Close one end of a pneumatic actuator's body and seat its return springs; 20,000 are needed a year, for damp, dusty plants at -20 to 80 °C. Measured from the joint face and the bore's axis, the body end is 73 mm wide and 92 high, with a 63 mm bore that opens in a 1 mm deep lead-in cone, four M6 holes 14 deep at ±26 across and ±36 up, and 3.5 mm air passages at ±30.6 across and 17.6 up, which must open into the cap's vented inside. Up to six spring cartridges, 15.6 mm across with a 0.5 mm chamfer round the end, stand on a 19 mm radius, 60 degrees apart from the horizontal. Their flat ends rest 25 mm beyond the joint, or 27.5 before the cap is pulled down, and push with up to 240 N each. They may lean almost 2 mm aside as the cap comes on, and a misplaced one must be noticed. The piston comes within 2.3 mm of the joint plane.

Six seats, thin walls and 20,000 pieces a year point to die casting in A380, with powder coat outside. Only the joint face, pilots, O-ring groove and screw holes are machined.

The cap is 28 mm deep, which leaves a 3 mm end wall under the cartridges. Each seat is a 17.5 mm deep pocket, 16.1 mm across at its floor. An 18.4 mm cone at the mouth gathers a leaning cartridge. One left standing on a rim holds the cap 20 mm off; M6 x 20 screws reach only 12 mm into the body, so none of them starts.

Four ribs brace the seats. Their tips centre the cap at 62.8 mm in the bore and reach in 1.6 mm, 0.6 past the lead-in cone and short of the piston. The O-ring groove, 2 x 1.15 mm for a 1.5 mm cord, swings out at the corners to take in the air passages, so one ring seals everything.

CAD program (build123d, mm):

```python
"""End cap."""

from math import atan2, cos, degrees, radians, sin, tan
from build123d import *

BODY_W = 73
BODY_H = 92
BEVEL_H, BEVEL_ANGLE, BLEND_R = 10, 15, 3  # runs along the body and on round the caps
BEVEL_W = BEVEL_H * tan(radians(BEVEL_ANGLE))
LEAD_ANGLE = 30
CAP_L, CAP_R, CAP_DRAFT, CAP_SIDE_DRAFT = 28, 20, 2, 1.5
CAP_SCREW_Y = 26
CAP_SCREW_UP = 36
CAP_SEAT_Z, CAP_SINK_D, CAP_HOLE_D = 8, 10.8, 6.6
CAP_PILOT_D, CAP_PILOT_H, CAP_PILOT_CHAMFER = 62.8, 1.6, 0.2  # the tips of four ribs centre it in the bore
CAP_RIB_R, CAP_RIB_W, CAP_RIB_ANGLE = 27.5, 3, 40
CAP_WALL, CAP_LAND = 3, 1
CAP_SEAL_R, CAP_SEAL_CORNER_R, CAP_SEAL_CORNER_UP = 34, 6.5, 23  # centre line of the O-ring, which takes in the air passages
CAP_RING_D, CAP_RING_Z = 20.4, 7.5  # spring seats, so deep that no screw starts while a cartridge stands on a rim
CAP_FUNNEL_D, CAP_TIE_W = 18.4, 3  # a cone at each seat's mouth gathers its cartridge from 1.9 aside; ribs tie two seats to the walls
CAP_HOLLOW_W, CAP_HOLLOW_H, CAP_HOLLOW_UP = 37, 6.8, 39.6  # above and below the seal
FACE_GROOVE_W = 2
FACE_GROOVE_H = 1.15
STOCK, CORE_DRAFT, CAST_R = 0.5, 2, 0.8  # on the die castings
POCKET_R = 19
POCKETS = 6
POCKET_D = 16.1
ON_FLOOR = (Align.CENTER, Align.CENTER, Align.MIN)
SIDES = (-1, 1)


def slope(angle):
    return tan(radians(angle))


def polar(r, angle):
    return r * cos(radians(angle)), r * sin(radians(angle))


def half_section(points):
    """An outline of (radius, z) points, to be revolved about Z."""
    with BuildSketch(Plane.XZ) as section:
        with BuildLine():
            Polyline(*points, close=True)
        make_face()
    return section.sketch


def creases(part):
    """The edges at which two faces meet at an angle."""
    normals = {}
    for face in part.faces():
        for edge in face.edges():
            normals.setdefault(edge, []).append(face.normal_at(edge @ 0.5))
    return ShapeList(edge for edge, pair in normals.items() if pair[0].get_angle(pair[-1]) > 10)


def core_pin(d, floor, mouth, fillet_r=CAST_R):
    """The room that a die's pin leaves: d across at z = floor, wider toward z = mouth."""
    with BuildPart() as pin:
        revolve(half_section([(0, floor), (d / 2, floor), (d / 2 + abs(mouth - floor) * slope(CORE_DRAFT), mouth), (0, mouth)]), Axis.Z)
        if fillet_r:
            fillet(pin.edges().filter_by(GeomType.CIRCLE).sort_by(SortBy.RADIUS)[0], fillet_r)
    return pin.part


def core_pocket(w, h, r, floor, mouth):
    """The same for a pocket with round corners, w by h at its mouth."""
    with BuildPart() as pocket:
        with BuildSketch(Plane.XY.offset(mouth)):
            RectangleRounded(w, h, r)
        extrude(amount=floor - mouth)
        draft(pocket.faces().sort_by(Axis.Z)[1:-1], Plane.XY.offset(mouth), CORE_DRAFT)
        fillet(pocket.edges().group_by(Axis.Z)[-1], CAST_R)
    return pocket.part


def drafted_strip(width, y0, y1, angle):
    """A strip, of that width at y0 and wider by its draft toward y1."""
    wider = width / 2 + abs(y1 - y0) * slope(angle)
    with BuildSketch() as strip:
        with BuildLine():
            Polyline((-width / 2, y0), (width / 2, y0), (wider, y1), (-wider, y1), close=True)
        make_face()
    return strip.sketch


def rooted_rib(width, top, root, angle):
    """A rib's section, of that width at y = top, blended into the wall at y = root."""
    with BuildSketch() as rib:
        add(drafted_strip(width, top, root, angle))
        with Locations((0, root)):
            Rectangle(2 * width + 2 * CAST_R, CAST_R, align=(Align.CENTER, Align.MIN))
        fillet(rib.vertices().filter_by_position(Axis.Y, root - 0.01, root + 0.01).sort_by(Axis.X)[1:-1], CAST_R)
    return rib.sketch


CAP_SCREWS = [(a * CAP_SCREW_Y, b * CAP_SCREW_UP) for a, b in ((-1, -1), (1, 1), (1, -1), (-1, 1))]


def cap_skin():
    """The cap's outside, z outward from the joint face, with the stock on that face."""
    run_on = 2 * BLEND_R
    with BuildPart() as skin:
        with BuildSketch(Plane.YZ) as side_view:
            edge = [(BODY_H / 2 - z * slope(CAP_DRAFT), z) for z in (-run_on, CAP_L)]
            Polygon(*edge, *((-y, z) for y, z in reversed(edge)), align=None)
            fillet(side_view.vertices().group_by(Axis.Y)[-1], CAP_R)
        extrude(amount=BODY_W, both=True)
        with BuildSketch(Plane.XZ):
            edge = [(BODY_W / 2 - z * slope(CAP_SIDE_DRAFT), z) for z in (-2 * run_on, 2 * CAP_L)]
            Polygon(*edge, *((-x, z) for x, z in reversed(edge)), align=None)
        extrude(amount=BODY_H, both=True, mode=Mode.INTERSECT)
        for k in (0, -1):
            flank = skin.faces().sort_by(Axis.X)[k]
            chamfer(flank.edges().sort_by(Axis.Z)[1:], BEVEL_H, BEVEL_W, reference=flank)
        fillet([e for e in skin.edges() if e.center().Z > 0 and e.bounding_box().size.X < 1], BLEND_R)
        split(bisect_by=Plane.XY.offset(-STOCK), keep=Keep.TOP)
    return skin.part


def cap_seal_arcs(offset=0):
    """The O-ring's way, anticlockwise: each arc as its radius, start, middle and end; straights join them."""
    x, y = CAP_SEAL_R - CAP_SEAL_CORNER_R, CAP_SEAL_CORNER_UP
    leave = 2 * degrees(atan2(y, x))
    upper = [((x, y), CAP_SEAL_CORNER_R, 0, leave), ((0, 0), CAP_SEAL_R, leave, 180 - leave), ((-x, y), CAP_SEAL_CORNER_R, 180 - leave, 180)]
    return [(r + offset, *((Vector(centre) + Vector(polar(r + offset, a))) * way for a in (start, (start + end) / 2, end)))
            for way in (1, -1) for centre, r, start, end in upper]


def cap_seal_path(offset=0):
    arcs = cap_seal_arcs(offset)
    with BuildLine() as path:
        for arc, following in zip(arcs, arcs[1:] + arcs[:1]):
            ThreePointArc(*arc[1:])
            Line(arc[-1], following[1])
    return path.wire()


def cap_rib():
    """Along +x, from the spring seats into the wall; its tip is the pilot."""
    tip, foot = CAP_PILOT_D / 2 + STOCK, CAP_L - CAP_WALL + 0.5
    with BuildPart() as rib:
        with BuildSketch(Plane.XZ):
            Polygon((CAP_RIB_R, -CAP_PILOT_H), (tip, -CAP_PILOT_H), (tip + 0.1, -STOCK), (CAP_SEAL_R + CAP_SEAL_CORNER_R, -STOCK), (CAP_SEAL_R + CAP_SEAL_CORNER_R, foot),
                    (POCKET_R, foot), (POCKET_R, CAP_RING_Z + 0.5), (CAP_RIB_R - 1, CAP_RING_Z + 0.5), align=None)
        extrude(amount=2 * CAP_RIB_W, both=True)
        extrude(Plane.YZ * rooted_rib(CAP_RIB_W, -CAP_PILOT_H, CAP_L - CAP_WALL, CORE_DRAFT), BODY_H, both=True, mode=Mode.INTERSECT)
    return rib.part


def cap_casting():
    wall_z = CAP_L - CAP_WALL
    with BuildPart() as hollows:
        with BuildSketch(Plane.XY.offset(-STOCK)):
            add(Face(cap_seal_path(-FACE_GROOVE_W / 2 - CAP_LAND)))
        extrude(amount=CAP_L, dir=(0, 0, 1), taper=CORE_DRAFT)
        with GridLocations(0, 2 * CAP_HOLLOW_UP, 1, 2):
            add(core_pocket(CAP_HOLLOW_W, CAP_HOLLOW_H, 2, CAP_L, -STOCK))
        with BuildSketch(Plane.YZ):
            RectangleRounded(BODY_H - 2 * CAP_WALL + 1, 2 * wall_z, CAP_R - CAP_WALL + 1)
        extrude(amount=BODY_W, both=True, mode=Mode.INTERSECT)
        fillet(creases(hollows.solids().sort_by(SortBy.VOLUME)[-1]).filter_by_position(Axis.Z, CAP_L / 2, CAP_L), CAST_R)
    with BuildPart() as seat:
        r = CAP_RING_D / 2 + (wall_z - CAP_RING_Z) * slope(CORE_DRAFT)
        revolve(half_section([(0, CAP_RING_Z), (CAP_RING_D / 2, CAP_RING_Z), (r, wall_z), (r + CAST_R, wall_z), (r + CAST_R, wall_z + 0.5), (0, wall_z + 0.5)]), Axis.Z)
        top, root = seat.edges().filter_by(GeomType.CIRCLE).sort_by(SortBy.RADIUS)[:2]
        fillet(root, 0.9 * CAST_R)
        fillet(top, 0.3)
    with BuildPart() as tie:
        with BuildSketch(Plane.YZ.offset(POCKET_R + CAP_FUNNEL_D / 2)):
            add(rooted_rib(CAP_TIE_W, CAP_RING_Z + 0.5, wall_z, CORE_DRAFT))
        extrude(amount=CAP_WALL + 1, dir=(1, 0, 0))
    with BuildPart() as pocket:
        revolve(half_section([(0, CAP_RING_Z), (CAP_FUNNEL_D / 2, CAP_RING_Z), (0, CAP_RING_Z + CAP_FUNNEL_D / 2 / slope(LEAD_ANGLE))]), Axis.Z)
        add(core_pin(POCKET_D, wall_z, 0, 0.4))
    with BuildPart() as cap:
        add(cap_skin())
        add(hollows.part, mode=Mode.SUBTRACT)
        # Spring seats on the end wall, tied to the corners by ribs
        with PolarLocations(POCKET_R, POCKETS):
            add(seat.part)
        with Locations(*(Rotation(0, 0, turn + side * CAP_RIB_ANGLE) for turn in (0, 180) for side in SIDES)):
            add(cap_rib())
        with PolarLocations(0, 2):
            add(tie.part)
        with PolarLocations(POCKET_R, POCKETS):
            add(pocket.part, mode=Mode.SUBTRACT)
        # Screw seats, and cored leads for their holes
        with Locations(*CAP_SCREWS):
            add(core_pin(CAP_SINK_D, CAP_SEAT_Z, CAP_L, 0.3), mode=Mode.SUBTRACT)
            add(core_pin(CAP_HOLE_D - 2.5 * STOCK, -STOCK, CAP_SEAT_Z, 0), mode=Mode.SUBTRACT)
    return cap.part


with BuildPart() as cap:
    add(cap_casting())
    # Joint face and pilots
    r, c = CAP_PILOT_D / 2, CAP_PILOT_CHAMFER
    revolve(half_section([(r, 0), (r, c - CAP_PILOT_H), (r - c, -CAP_PILOT_H), (BODY_H, -CAP_PILOT_H), (BODY_H, 0)]), Axis.Z, mode=Mode.SUBTRACT)
    # O-ring groove
    with BuildSketch():
        add(Face(cap_seal_path(FACE_GROOVE_W / 2), [cap_seal_path(-FACE_GROOVE_W / 2)]))
    extrude(amount=FACE_GROOVE_H, dir=(0, 0, 1), mode=Mode.SUBTRACT)
    with Locations(*CAP_SCREWS):
        Cylinder(CAP_HOLE_D / 2, CAP_L, align=ON_FLOOR, mode=Mode.SUBTRACT)

result = cap.part
```
